Needed: 200 a year of the pin that carries two chain sheaves and a cable pulley at the top of a fork mast.

Sizes are along the pin, from the middle of the block that holds it.
- The block is 50.8 mm wide, with a reamed bore of 25.03 mm.
- A sheave sits on each side, centred 45.4 mm out and 36 mm wide over its two 25 × 62 × 17 ball bearings. Washers 2 mm thick lie on both sides of it.
- A plastic cable pulley, 22 mm wide with a 25.2 mm bore, turns on the left, centred 78 mm out. It has a 2 mm washer outside it.
- Nothing may wander sideways.
- Moving side plates pass 139 mm from the middle on both sides.

Each sheave pulls down with 16 kN at the rated load, many times an hour, and with 22 kN when the relief valve opens. The pulley adds under 200 N. The pin does not turn. Indoor use, serviced with hand tools.

The pin is a double cantilever. Each sheave's load acts 20 mm outside the block's face, so 16 kN gives 320 N m, or 209 MPa in a 25 mm pin. At relief it is 287 MPa. The bearings fix the diameter, so the strength has to come from the steel, and I turn it from quenched and tempered 42CrMo4.

One diameter, 25.015 mm, runs the whole length. It slides into the block's bore with 0.015 mm to spare, and presses lightly into the bearings' inner rings. The pulley runs loose on the same surface.

Three circlip grooves, 23.9 mm in diameter and 1.3 mm wide, keep everything in place: one outside each sheave and one outside the pulley. All three lie beyond the sheaves' loads, so they don't weaken the bent part. With 3 mm of steel beyond the end grooves the pin is 165.3 mm long. Its left end has a centre hole, because it is turned between chuck and centre.

CAD program (build123d, mm):

```python
"""Sheave pin."""

import math
from build123d import *

UP = (0, 0, 1)
DOWN = (0, 0, -1)
CUT = Mode.SUBTRACT
CENTRE_DEEP = 3  # of a 60 degree centre hole
HEAD_W = 50.8
SHEAVE_BEARING = (25, 62, 17)
PIN_D = 25
PIN_WASHER = 2
SHEAVE_W = 2 * SHEAVE_BEARING[2] + PIN_WASHER
CHAIN_Y = HEAD_W / 2 + PIN_WASHER + SHEAVE_W / 2
PULLEY_Y = 78
PULLEY_W = 22
PIN_SEAT, PIN_GROOVE, PIN_END = PIN_D + 0.015, (23.9, 1.3), 3
PIN_CLIP_Y = CHAIN_Y + SHEAVE_W / 2 + PIN_WASHER
PIN_GROOVES = (-PIN_CLIP_Y - PIN_GROOVE[1], PIN_CLIP_Y, PULLEY_Y + PULLEY_W / 2 + PIN_WASHER + 0.3)  # where each begins


def rod(d, start, way, length, mode=Mode.ADD):
    with Locations(Plane(start, z_dir=way)):
        Cylinder(d / 2, length, align=(Align.CENTER, Align.CENTER, Align.MIN), mode=mode)


def taper(d0, d1, start, way, length, mode=Mode.ADD):
    with Locations(Plane(start, z_dir=way)):
        Cone(d0 / 2, d1 / 2, length, align=(Align.CENTER, Align.CENTER, Align.MIN), mode=mode)


def centre_hole(start, way):
    taper(2 * CENTRE_DEEP * math.tan(math.radians(30)), 0, start, way, CENTRE_DEEP, CUT)


def profile(*points):
    """The half section (radius, z) of a round piece."""
    with BuildSketch(Plane.XZ) as section:
        Polygon(*points, align=None)
    return section.sketch


def groove_section(groove, z):
    """A circlip's groove (diameter, width) that begins at z."""
    d, width = groove
    return profile((d / 2, z), (d, z), (d, z + width), (d / 2, z + width))


first, last = PIN_GROOVES[0] - PIN_END, PIN_GROOVES[-1] + PIN_GROOVE[1] + PIN_END
with BuildPart() as pin:
    rod(PIN_SEAT, (0, 0, first), UP, last - first)
    chamfer(pin.edges().filter_by(GeomType.CIRCLE), 1)
    for z in PIN_GROOVES:
        revolve(groove_section(PIN_GROOVE, z), mode=CUT)
    centre_hole((0, 0, last), DOWN)

result = pin.part
```
